This upper half of a 46 g toy quadcopter's body, 100,000 a year, meets the lower half on a flat seam; the datum is the aircraft's middle there. Nine sockets in the lower half, 2.8 mm across and 1.8 mm deep, lie at (±16.3, 26.1), (±18.1, −30.2), (±47, 35.4), (±47, −36.5) and (7.2, 37). Each rotor axis (±47, ±47) needs a seat for a 3.5 mm bearing, thrust face at z 3.7 and 0.3 N upward, and for a guard's 12.4 mm ring at z 5.5; a 7 x 16 mm motor, warm and pressed up with 2 N, lies inward from it at 40° to x, front face 10.3 mm away, axis at z −1. It also retains four 3 mm lamps, 32.5 mm along those lines, a 3 mm nose emitter on the seam, the board's tail (y −35, top z 2.6) and a 17 mm wide cover, y 0 to −42, z 11.5.

Mass matters most in something that flies, so the shell is polypropylene with a 0.7 mm wall, stiffened by its gabled arms and its ribs. It is injection moulded, and every opening lies along the pull, so the mould needs no slides.

Bearing and motor must stay in line for their gears to mesh. I put both seats in this one piece: a 3.41 mm bore that grips the 3.5 mm bearing, and two saddle ribs at 13.5 and 20.8 mm from the rotor axis. The saddles' horns reach below the seam and line up the edges of the arms.

Nine bosses of 2.6 mm enter the lower half's sockets with 0.1 mm a side, so they locate the shells and also take the screws. Six vents in each arm let the motor's heat out. Guard and cover sit in recesses, and small ribs hold down lamps, emitter and board.

The model, in build123d:

```python
"""Upper shell. Here z = 0 lies 15 mm below the brief's datum, so the seam is at z = 15; x and y are the same."""

import math
from functools import cache
from build123d import *

ROTOR = 47  # each rotor axis from both centre planes
SEAM = 15  # the shells meet here; the emitter lies on this plane
DRIVE_Z = 14  # of the motors' axes
ARM_ANGLE = 40  # motor axes from the x axis
WALL = 0.7  # of the shells, in PP: ABS needs 0.9, which would add 6 g to the aircraft
DRAFT = 1
PLAY = 0.1  # a side, between moulded pieces that nest
CORNERS = {"front right": (1, 1, 1, 39), "front left": (-1, 1, -1, 26), "rear left": (-1, -1, 1, 102), "rear right": (1, -1, -1, 80)}
NOSE, TAIL = 43.9, -39.2
NOSE_ROWS = [(44.3, 6.3, 6.0, 17.4, 5.3, 18.3, 18.8, 1.5), (40, 10.3, 9.8, 18.1, 8.3, 20.1, 21.2, 3.5), (35, 13.7, 13.0, 19.0, 10.2, 21.6, 23.0, 6.4),
             (30, 16.2, 15.1, 19.9, 11.6, 22.7, 24.4, 9.2), (25, 16.4, 15.0, 21.5, 12.6, 23.7, 25.8, 10.3), (19, 16.6, 14.8, 23.0, 13.3, 24.6, 27.1, 10.4)]
BACK_ROWS = [NOSE_ROWS[-1], (13, 18.9, 15.0, 22.7, 13.1, 25.3, 27.8, 10.4), (8, 19.9, 15.4, 22.0, 12.7, 25.8, 28.3, 10.4), (0, 19.4, 16.6, 20.0, 12.1, 26.4, 28.8, 10.4),
             (-6, 18.7, 17.6, 18.2, 11.6, 26.7, 28.9, 10.4), (-13, 16.8, 15.8, 20.0, 11.0, 27.0, 29.0, 10.8), (-20, 14.0, 13.2, 23.6, 10.5, 27.2, 29.0, 11.6),
             (-27, 13.8, 13.2, 23.8, 9.9, 27.3, 28.9, 11.6), (-33, 13.5, 13.0, 23.8, 9.4, 27.3, 28.8, 9.0), (-36.5, 12.2, 11.7, 24.0, 9.1, 27.2, 28.6, 7.2), (-39.6, 9.8, 9.3, 24.8, 8.3, 27.1, 28.3, 5.5)]
BAND = 1.2  # upright band on each side of the seam
BELLY = 4
BELLY_LINE = [(NOSE - 0.1, 12.3), (27, BELLY), (-26.4, BELLY), (-27.2, 10), (TAIL + 0.2, 12)]  # y, z
ARM_ROWS = {1: [(7, -6.1, -0.9, 5.8, 20.4), (12, -6.3, -0.8, 6.6, 21.2), (23, -6.6, 0, 8.5, 22.0), (34, -6.9, 0.7, 10.4, 22.4), (50, -7.3, 1.7, 13.1, 22.7)],
            -1: [(7, -6.3, -0.9, 5.2, 20.4), (12, -6.3, -0.8, 5.8, 21.2), (20, -5.8, -0.2, 7.1, 21.8), (28, -5.8, 0.3, 8.5, 22.3),
                 (35, -6.6, 0.7, 11.1, 22.7), (43, -9.3, 1.1, 12.5, 23.1), (50, -14.2, 1.5, 12.5, 23.3)]}
EAVES, ARM_CHINE, KEEL, KEEL_Z = 17, 13.3, 2.8, 8.8  # z of the roof's edge; z of the lower chine, half width and z of the keel
VENT_AT, VENT_SKEW, VENT_ROWS, VENT_W = (23.5, 0.8), 4.5, 4.1, 1.9
VENT_MID, VENT_BAR, VENT_SPAN = 4.2, 1.2, 12.8  # middle opening, bar between openings, all three
POD_PLAN = [(0, 15.5), (12.2, 7.8), (7.2, -14.5), (3, -16.8)]
POD_ROUND = 2.5
POD_SHOULDER, POD_TOP, POD_FLOOR = 20.2, 21.3, 7.5
POD_SCALES = 0.8, 0.58, 0.84  # of the plan, at shoulder, top and floor
PILOT = 0.9
CLEAR = 1.4
BOSS = 2.6
SPIGOT = 1.8
GUARD_SCREW_L = 5
GUARD_PILOT = 1.1
GUARD_BOSS = 2.8
ARM_SCREWS, POD_SCREWS, NOSE_SCREW = {1: (37, -3.7, 18), -1: (33, 5.7, 18.4)}, {1: (-11.6, 19.7), -1: (10.5, 19.7)}, (7.2, 37, 20.1)
MOTOR_D = 7
SADDLES = (13.5, 20.8)
BUSH_L = 3.2
BUSH_LIP = 0.6
BUSH_SEAT = 3.41
BUSH_BOSS = 5.4
COLLAR_TOP = 21.9
RING_D = 12.4
RING_Z = 20.5
RING_T = 1.8
RING_SCREW = 4.5
GUARD_BOSS_END = RING_Z + RING_T - GUARD_SCREW_L + 0.2
SPOKE_ANGLE = 30
SPOKE_ASIDE = 1.5
SPOKE_W = 1.9
COVER_SEAT, COVER_TOP, COVER_END = 26.5, 31.6, -41.7
COVER_ROWS = [(0.4, 8.3, 27.7, 7.6, 28.9), (-3, 8.6, 28.0, 7.1, 29.6), (-14, 8.2, 28.4, 5.2, COVER_TOP), (-38.5, 7.3, 28.2, 4.8, COVER_TOP), (COVER_END, 5.1, 28.2, 4.0, COVER_TOP)]
COVER_BROW, BROW_R = -0.9, 29  # the hollow front edge
COVER_SCREWS = [(0, -6), (4.2, -31.5)]
COVER_BOSS, COVER_FOOT = 3, COVER_SEAT - 1.5
DECK_WINDOWS = [(0, -18.8, 13.4, 18.6), (-2.5, -29, 8, 9), (5.1, -7.2, 3.2, 9), (-5.1, -7.2, 3.2, 9)]  # x, y, width, length
BOARD_Z = 16.8
BOARD_T = 0.8
TAIL_GRIP = (4, -35)  # width and y of the ribs of both shells that hold the board behind the switch
LED_D = 3
LED_L = 5.2
LAMP_AT, LAMP_SEAT = 32.5, 12
EMITTER_Y = NOSE - LED_L
LEAN = math.tan(math.radians(DRAFT))
FORWARD = Location((0, 0, 0), (0, 0, 90))


def pod_place(side, end):
    return Pos(side * ROTOR, end * ROTOR, 0)


def arm_place(side, end):
    """At the rotor axis, with x inward along the motor."""
    return pod_place(side, end) * Rot(0, 0, math.degrees(math.atan2(-end * math.sin(math.radians(ARM_ANGLE)), -side * math.cos(math.radians(ARM_ANGLE)))))


def arm_point(side, end, along, across=0, z=0):
    return (arm_place(side, end) * Pos(along, side * across, z)).position


def guard_place(side, end):
    return pod_place(side, end) * Rot(0, 0, math.degrees(math.atan2(end, side)))


PODS = [corner[:2] for corner in CORNERS.values()]
SHELL_SCREWS = [*(point for side, end in PODS for point in (arm_point(side, end, *ARM_SCREWS[end]), Vector(side * ROTOR, end * ROTOR + POD_SCREWS[end][0], POD_SCREWS[end][1]))), Vector(NOSE_SCREW)]
BOARD_TOP = BOARD_Z + BOARD_T


def even(rows, count):
    """Rows at even steps, on curves that pass through the given ones and never overshoot them."""
    steps = [b[0] - a[0] for a, b in zip(rows, rows[1:])]
    rates = [[(v - u) / h for u, v in zip(a, b)] for a, b, h in zip(rows, rows[1:], steps)]
    slopes = [rates[0], *([2 * p * q / (p + q) if p * q > 0 else 0 for p, q in zip(a, b)] for a, b in zip(rates, rates[1:])), rates[-1]]
    out = []
    for i in range(count):
        s, k = i * sum(steps) / (count - 1), 0
        while k < len(steps) - 1 and s / steps[k] > 1:
            s, k = s - steps[k], k + 1
        t, h = s / steps[k], steps[k]
        out.append([(1 + 2 * t) * (1 - t) ** 2 * a + t * (1 - t) ** 2 * h * p + t * t * (3 - 2 * t) * b + t * t * (t - 1) * h * q for a, b, p, q in zip(rows[k], rows[k + 1], slopes[k], slopes[k + 1])])
    return out


def both_sides(half):
    """An outline from its right half."""
    return [*half, *((-x, y) for x, y in reversed(half) if x)]


def inset(sections, wall):
    """The sections of the room that lies one wall inside those given, each (x, [(y, z), ...])."""
    out = []
    for k, (x, points) in enumerate(sections):
        neighbours = [section for section in sections[max(k - 1, 0):k + 2] if section[0] != x]
        ring = [Vector(p) for p in points]
        turn = math.copysign(1, sum(a.cross(b).Z for a, b in zip(ring, ring[1:] + ring[:1])))
        inward = [Vector(a.Y - b.Y, b.X - a.X).normalized() * turn for a, b in zip(ring, ring[1:] + ring[:1])]
        moved = []
        for i, point in enumerate(ring):
            mitre = (inward[i - 1] + inward[i]) / (1 + inward[i - 1].dot(inward[i]))
            slope = max(abs((Vector(other[i]) - point).dot(mitre.normalized()) / (at - x)) for at, other in neighbours)
            moved.append(tuple(point + mitre * wall * math.hypot(1, slope))[:2])
        out.append((x, moved))
    return out


def lofted(sections, place, crowns=(), ruled=False):
    """A solid along x through the sections. The points named in crowns are the middles of arcs."""
    wires = []
    for x, points in sections:
        ring = [Vector(x, y, z) for y, z in points]
        ring.append(ring[0])
        wires.append(Wire([Edge.make_three_point_arc(*ring[i:i + 3]) if i + 1 in crowns else Edge.make_line(*ring[i:i + 2]) for i in range(len(points)) if i not in crowns]))
    return Solid.make_loft(wires, ruled).moved(place)


def post(at, d, start, stop, lean=LEAN):
    """A round boss or core pin, d across at z = start, that grows by its draft toward z = stop."""
    plane = Plane((tuple(at)[0], tuple(at)[1], start), z_dir=(0, 0, stop - start))
    high = abs(stop - start)
    return Solid.make_cone(d / 2, d / 2 + lean * high, high, plane) if lean else Solid.make_cylinder(d / 2, high, plane)


def rib(place, length, width, start, stop, lean=LEAN / 2):
    """A rib or pocket, length by width at z = start, that grows by its draft toward z = stop."""
    grow = lean * abs(stop - start)
    ends = [Wire.make_polygon([(i * (length / 2 + g), j * (width / 2 + g), z) for i, j in ((1, 1), (-1, 1), (-1, -1), (1, -1))]) for z, g in ((start, 0), (stop, grow))]
    return Solid.make_loft(ends, True).moved(place)


def rod(place, d, start, stop, z=SEAM):
    """A cylinder along the place's x."""
    return Solid.make_cylinder(d / 2, stop - start, Plane((start, 0, z), z_dir=(1, 0, 0))).moved(place)


def slab(start, stop, size=150):
    return Solid.make_box(size, size, abs(stop - start), Plane((-size / 2, -size / 2, min(start, stop))))


def side_view(points, wall):
    """A side outline (y, z), drawn right across the fuselage, one wall smaller all round."""
    outline = inset([(-30, points), (30, points)], wall)[0][1]
    return Solid.extrude(Face(Wire.make_polygon([(-30, y, z) for y, z in outline])), (60, 0, 0))


def fuselage(half, wall):
    """The upper (half = 1) or lower (-1) fuselage, running on past the seam."""
    past = SEAM - 3 * half
    with BuildPart() as body:
        for rows, count in ((NOSE_ROWS, 8), (BACK_ROWS, 19)):
            sections = []
            for y, wide, chine, chine_z, shoulder, shoulder_z, crown, belly in even(rows, count):
                rest = [(chine, chine_z), (shoulder, shoulder_z), (0, crown)] if half > 0 else [(belly, 0)]
                sections.append((y, both_sides([(wide + 0.1, past), (wide - 0.04, SEAM + half * BAND), *rest])))
            inner = inset(sections, wall)
            if rows is BACK_ROWS:
                inner[0] = joint
            joint = inner[-1]
            add(lofted(inner, FORWARD, (4,) if half > 0 else ()))
        ends = [(NOSE - 0.7, SEAM + 20), (TAIL + 0.7, SEAM + 20)] if half > 0 else BELLY_LINE
        add(side_view([(NOSE + 0.14, SEAM - 4 * half), *ends, (TAIL - 0.14, SEAM - 4 * half)], wall), mode=Mode.INTERSECT)
    return body.part


def arm(side, end, half, wall):
    sections = []
    for along, lead, ridge, trail, ridge_z in even(ARM_ROWS[end], 12):
        edge_z, past = (EAVES if half > 0 else ARM_CHINE), SEAM - 2.5 * half
        middle = [(ridge, ridge_z)] if half > 0 else [(-KEEL, KEEL_Z), (KEEL, KEEL_Z)]
        points = [(lead - 0.08, past), (lead + 0.06, edge_z), *middle, (trail - 0.06, edge_z), (trail + 0.08, past)]
        sections.append((along, [(side * y, z) for y, z in points]))
    return lofted(inset(sections, wall), arm_place(side, end))


@cache
def pod(half, wall):
    shoulder, top, floor = POD_SCALES
    # z, scale of the plan, and how far the inner face lies in and toward the seam, in walls
    if half > 0:
        rows = [(SEAM - 2, 1.006, 1, 0), (SEAM + BAND + 0.3, 0.995, 1, 0.26), (POD_SHOULDER, shoulder, 0.72, 0.83), (POD_TOP, top, 0.2, 1)]
    else:
        rows = [(SEAM + 2, 1.006, 1, 0), (SEAM - BAND + 0.2, 0.997, 1, 0.15), (POD_FLOOR, floor, 0.75, 1)]
    outlines = []
    for z, size, inward, drop in rows:
        outline = [(x * size, y * size) for x, y in both_sides(POD_PLAN)]
        with BuildSketch(Plane.XY.offset(z - half * drop * wall)) as plan:
            Polygon(*inset([(0, outline), (1, outline)], inward * wall)[0][1][::-1], align=None)
            fillet(plan.vertices(), POD_ROUND * size - inward * wall)
        outlines.append(plan.sketch.face().outer_wire())
    return Solid.make_loft(outlines, True)


@cache
def airframe(half, wall=0):
    """Fuselage, arms and pods on one side of the seam: their skin, or with a wall the room inside."""
    parts = [fuselage(half, wall), *(arm(side, end, half, wall) for side, end in PODS), *(pod(half, wall).moved(pod_place(side, end)) for side, end in PODS)]
    with BuildPart() as frame:
        for part in parts:
            add(part)
        add(slab(SEAM, SEAM - 10 * half), mode=Mode.SUBTRACT)
    return frame.part


def cover_plan(grow):
    with BuildSketch() as plan:
        Polygon(*both_sides([(wide + grow, y + grow * (y > 0) - grow * (y == COVER_END)) for y, wide, *_ in reversed(COVER_ROWS)]), align=None)
        with Locations((0, COVER_BROW + BROW_R)):
            Circle(BROW_R - grow, mode=Mode.SUBTRACT)
    return plan.sketch


def guard_seat(grow, start):
    """The recess for a guard's ring, with a groove for each spoke."""
    with BuildPart() as seat:
        with BuildSketch(Plane.XY.offset(start)):
            Circle(RING_D / 2 + grow)
            with Locations(*[Rot(0, 0, way * SPOKE_ANGLE) * Pos(RING_D / 2 + 2, way * SPOKE_ASIDE) for way in (1, -1)]):
                Rectangle(8, SPOKE_W + 2 * grow)
            if grow == PLAY:
                Circle(BUSH_BOSS / 2, mode=Mode.SUBTRACT)
        extrude(amount=3)
    return seat.part


def saddle(side, end, along):
    """A rib of the upper shell that seats the motor. Its two horns reach into the lower shell, and line up the arm's edges."""
    place = arm_place(side, end)
    lead, _, trail, _ = min(even(ARM_ROWS[end], 87), key=lambda row: abs(row[0] - along))[1:]
    horn = lambda edge, way: [(way * 12, SEAM + 8), (way * 12, SEAM), (edge, SEAM), (edge, DRIVE_Z + 0.4), (edge - way * 0.4, DRIVE_Z), (way * (MOTOR_D / 2 + 0.3), DRIVE_Z), (way * (MOTOR_D / 2 - 0.1), DRIVE_Z + 0.6)]
    with BuildPart() as web:
        with BuildSketch(Plane.YZ.offset(along)):
            Polygon(*[(side * y, z) for y, z in horn(lead + WALL + PLAY, -1) + horn(trail - WALL - PLAY, 1)[::-1]][::side], align=None)
            with Locations((0, DRIVE_Z)):
                Circle(MOTOR_D / 2, mode=Mode.SUBTRACT)
        extrude(amount=WALL, both=True)
        add(rib(Pos(along, 0), WALL, 18, DRIVE_Z - 1, SEAM + 9), mode=Mode.INTERSECT)
    return web.part.moved(place)


def emitter_cradle(half):
    """A rib on each side of the emitter's flange."""
    return [rib(Pos(0, y), 6, WALL, SEAM, SEAM + 9 * half) - rod(FORWARD, LED_D, y - 2, y + 2) for y in (EMITTER_Y - WALL / 2 - PLAY, EMITTER_Y + 1 + WALL / 2 + PLAY)]


def emitter_port():
    return rod(FORWARD, LED_D + 2 * PLAY, NOSE - 2, NOSE + 1)


def bush_seat(side, end, mouth, far):
    """A bore for a bush, with a lead-in at its mouth."""
    at, way = pod_place(side, end).position, math.copysign(1, far - mouth)
    return post(at, BUSH_SEAT, mouth - 0.1 * way, far, 0) + post(at, BUSH_SEAT, mouth + 0.3 * way, mouth - 0.1 * way, 0.6)


@cache
def upper_room(depth=3, size=150):
    """All that lies under the upper shell, to a depth below the seam."""
    ribs = emitter_cradle(1)
    ribs += [post(at, BOSS, SEAM - SPIGOT, POD_TOP + 5) for at in SHELL_SCREWS]
    ribs += [extrude(cover_plan(WALL + PLAY).moved(Pos(0, 0, COVER_SEAT - WALL)), 5, mode=Mode.PRIVATE)]
    ribs += [post(at, COVER_BOSS + 2 * (PLAY + WALL), COVER_FOOT - WALL, COVER_SEAT) for at in COVER_SCREWS]
    ribs += [rib(Pos(0, TAIL_GRIP[1]), TAIL_GRIP[0], WALL, BOARD_TOP, COVER_SEAT)]
    bores = [post(at, PILOT + 0.05, SEAM - SPIGOT - 0.1, at.Z, -0.6 * LEAN) for at in SHELL_SCREWS]
    bores += [emitter_port()]
    for side, end in PODS:
        screw = (guard_place(side, end) * Pos(RING_SCREW, 0)).position
        ribs += [rib(arm_place(side, end) * Pos(LAMP_AT, 0), 2, WALL, LAMP_SEAT + 1 + PLAY, POD_TOP + 3)]  # keeps the lamp in its seat
        ribs += [*(saddle(side, end, along) for along in SADDLES), guard_seat(WALL, RING_Z - WALL).moved(guard_place(side, end))]
        ribs += [post(pod_place(side, end).position, BUSH_BOSS, COLLAR_TOP - BUSH_L + BUSH_LIP, POD_TOP), post(screw, GUARD_BOSS, GUARD_BOSS_END, POD_TOP)]
        bores += [bush_seat(side, end, COLLAR_TOP - BUSH_L + BUSH_LIP, COLLAR_TOP)]
    with BuildPart() as room:
        add(airframe(1, WALL))
        add(slab(SEAM, SEAM - depth, size))
        add(ribs, mode=Mode.SUBTRACT)
        add(bores)
    return room.part


def vents():
    """Two rows of three openings, the outer ones rounded."""
    with BuildPart() as cutter:
        with BuildSketch(Plane.XY.offset(EAVES + 1.2)):
            with GridLocations(1, VENT_ROWS, 1, 2):
                SlotOverall(VENT_SPAN, VENT_W)
            with GridLocations(VENT_MID + VENT_BAR, 1, 2, 1):
                Rectangle(VENT_BAR, 3 * VENT_ROWS, mode=Mode.SUBTRACT)
        extrude(amount=5)
    return cutter.part


@cache
def upper_windows():
    """Vents, recesses and holes that open to the top."""
    with BuildPart() as pocket:
        extrude(cover_plan(PLAY).moved(Pos(0, 0, COVER_SEAT)), 5)
        with BuildSketch(Plane.XY.offset(COVER_SEAT + 1)):
            for x, y, width, length in DECK_WINDOWS:
                with Locations((x, y)):
                    RectangleRounded(width, length, 1)
        extrude(amount=-WALL - 1)
        add([post(at, COVER_BOSS + 2 * PLAY, COVER_FOOT, COVER_SEAT + 0.1) + post(at, CLEAR, COVER_FOOT - WALL, COVER_SEAT, 0) for at in COVER_SCREWS])
    cutters = [pocket.part]
    for side, end in PODS:
        screw = (guard_place(side, end) * Pos(RING_SCREW, 0)).position
        cutters += [vents().moved(arm_place(side, end) * Location((VENT_AT[0], side * VENT_AT[1], 0), (0, 0, side * VENT_SKEW)))]
        cutters += [guard_seat(PLAY, RING_Z).moved(guard_place(side, end)) + post(screw, GUARD_PILOT, GUARD_BOSS_END, RING_Z + 1, 0)]
    return cutters


@cache
def upper_skin():
    with BuildPart() as skin:
        add(airframe(1))
        add([post(pod_place(side, end).position, BUSH_BOSS, COLLAR_TOP, RING_Z - 0.3, 0) for side, end in PODS])  # collars round the bushes
    return skin.part


with BuildPart() as shell:
    add(upper_skin())
    add(slab(SEAM, SEAM - 2.5, 140))
    add(upper_room(), mode=Mode.SUBTRACT)
    add(upper_windows(), mode=Mode.SUBTRACT)

result = shell.part
```
